The bead breaker of a tyre changer presses a curved shoe against the tyre. The shoe swivels on a pin at the end of a steel arm, and this part is the pin's bearing.

- Datum: the pin's axis at the bearing's mid-length; x points to the arm, z toward the pin's nut.
- The arm is a box tube 60 mm wide and 80 mm high, with 8 mm walls. It leans 11.5 degrees from x toward -z. Its end is cut square to x, 28 mm from the axis, where it spans z = -36.3 to 24.9, and is welded on.
- Pin journal 41.8 mm. Its 50 mm shoulder bears at z = -30 and a 60 mm washer at z = 30. The nut squeezes the bearing to set the swivel's stiffness.
- A 12 x 50 mm dowel limits the swivel. It stands 22 mm out of the lower face, 33 mm from the axis, 80 degrees clockwise from x seen from the nut.
- Load: 9 kN along z from the shoe, with 1.6 kN sideways 170 mm below the lower face.
- 1,000 a year.

Welding to the arm calls for a weldable steel, and the stresses are low, so S235 bar will do. The shoe's thrust bears on the ring between the pin's 50 mm shoulder and the chamfered bore: 9,000 / 511 mm² = 18 MPa on average.

The boss is turned 90 mm in diameter and 60 mm long, as wide as the arm, with a 42 mm bore for free swivelling. The diameter comes from the stop. A 12 mm dowel 33 mm from the axis leaves 6 mm of metal both toward the bore and toward the outside. A smaller boss would thin the outer wall.

A flat is milled 28 mm from the axis to seat the arm's end, which leaves 7 mm over the bore. It does not seat all of that end. The flat is 70 mm high and the arm 80 mm, so the arm stands out 5 mm at each side, and the weld fills the grooves between it and the round. As the arm leans, its end also stands 6 mm past the lower face, and only 2 mm of the 8 mm wall seats there. The pin's shoulder turns 3 mm from the arm in that corner, so the corner must get a 5 mm fillet that leaves out the middle 30 mm. The dowel's hole is 28 mm deep and slightly under 12 mm, for a press fit. It is drilled and reamed after welding, so that heat cannot pull it out of place. The bore lies close to the weld and gives the pin only 0.2 mm of play, so it too is finished to 42 mm after welding. The boss is then powder coated with its fits masked.

CAD program (OpenSCAD, mm):

```openscad
// Shoe boss.

$fn = 96;
eps = 0.01;

SHOE_BOSS = [90, 60, 28, 42];  // d, length, flat, bore

function polar(r, angle) = [r * cos(angle), r * sin(angle)];

// A drilled hole with its 118 degree point.
module drill(d, depth) {
    rotate_extrude()
        polygon([
            [0, -eps],
            [d / 2, -eps],
            [d / 2, depth],
            [0, depth + 0.3 * d]
        ]);
}

SHOE_STOP = polar(33, -80);  // a pin that the blade meets

// A pivot boss with a flat on its +x side for the weld.
module boss(d, length, flat, bore) {
    r = d / 2;
    ri = bore / 2;
    h = length / 2;
    difference() {
        rotate_extrude()
            polygon([
                [ri + 0.5, -h],
                [r - 1, -h],
                [r, -h + 1],
                [r, h - 1],
                [r - 1, h],
                [ri + 0.5, h],
                [ri, h - 0.5],
                [ri, -h + 0.5]
            ]);
        translate([flat, -d, -length])
            cube([d, 2 * d, 2 * length]);
    }
}

stop_start = [SHOE_STOP.x, SHOE_STOP.y, -SHOE_BOSS[1] / 2];

difference() {
    boss(SHOE_BOSS[0], SHOE_BOSS[1], SHOE_BOSS[2], SHOE_BOSS[3]);
    translate(stop_start) {
        translate([0, 0, -eps])
            cylinder(d = 11.97, h = 28 + eps);
        drill(11.8, 28.5);
    }
}
```
